- Joins a suction pad's hinge to the slider above it. Datum: the hinge axis, which runs across the lifter.
- Above: a flat steel plate, 60 mm along the lifter, 51 mm across and 6 mm thick, with its underside 41 mm up. The joint is never undone.
- Hinge: a bronze bush 19.8 mm across and 31 mm long, clamped between two cheeks. The hanger must turn freely on it.
- Below: the pad's flat foot, 29 mm under the axis when level. The pad must tilt at least 5 degrees each way, but not beyond 12, so that it lands nearly flat.
- Load: 770 N downward and 215 N sideways.
- Outdoor use, in damp and dust.
- 400 a year.

Rectangular tube gives two bearing walls and a stiff column from one saw cut, so nothing has to be folded or joined. I take S235, 40 x 30 mm with 3 mm walls, 67 mm long, which welds straight to the steel plate above.

The 30 mm side lies between the cheeks and leaves 1 mm of end play on the 31 mm bush. Both walls are drilled to 20 mm in one pass, so the holes line up. On the bush the load is 770 / (2 x 3 x 19.8) = 6.5 MPa.

Left bare, S235 would rust in the damp and could seize on the bush. So the hanger is powder coated after welding, with both holes masked: a coat of 0.08 mm would take 0.16 of the bush's 0.2 mm of play. On the outer faces the same coat leaves 0.84 of the 1 mm of end play. The bare holes are greased when the bush goes in, and again in service. The model has the tube's bare sizes, and notes the coat and the masking.

The lower end is also the tilt stop. It reaches 26 mm below the axis, 3 mm short of the pad's foot. With the tube 40 mm wide, its square corner touches the foot at 9.7 degrees either way, or at 9.4 while the coat is still on it. Both lie between the 5 degrees needed and the 12 allowed, with no extra part.

The part in CadQuery (millimetres):

```python
"""Hanger. The pivot is at the origin; the square toe meets the pad's foot at full tilt.

Powder coated after welding, with the bush's holes masked, then greased. Sizes are of the bare tube.
"""

import cadquery as cq

PIVOT_Z = 64
BUSH_HOLE = 20
BEAM_W = 50
BEAM_Z = 137
SADDLE_PLAY = 1
WEB_T = 6
WEB_Z = BEAM_Z - BEAM_W / 2 - SADDLE_PLAY - WEB_T
HANGER_W, HANGER_DEEP, HANGER_WALL, HANGER_R, HANGER_TOE = 40, 30, 3, 4.5, 26
HANGER_L = WEB_Z - PIVOT_Z + HANGER_TOE

inside = (
    cq.Workplane("XY", origin=(0, 0, -HANGER_TOE))
    .rect(HANGER_W - 2 * HANGER_WALL, HANGER_DEEP - 2 * HANGER_WALL)
    .extrude(HANGER_L)
    .edges("|Z")
    .fillet(HANGER_R - HANGER_WALL)
)
bush_hole = cq.Workplane("XZ").circle(BUSH_HOLE / 2).extrude(HANGER_DEEP, both=True)

hanger = (
    cq.Workplane("XY", origin=(0, 0, -HANGER_TOE))
    .rect(HANGER_W, HANGER_DEEP)
    .extrude(HANGER_L)
    .edges("|Z")
    .fillet(HANGER_R)
    .cut(inside)
    .cut(bush_hole)
)

result = hanger
```
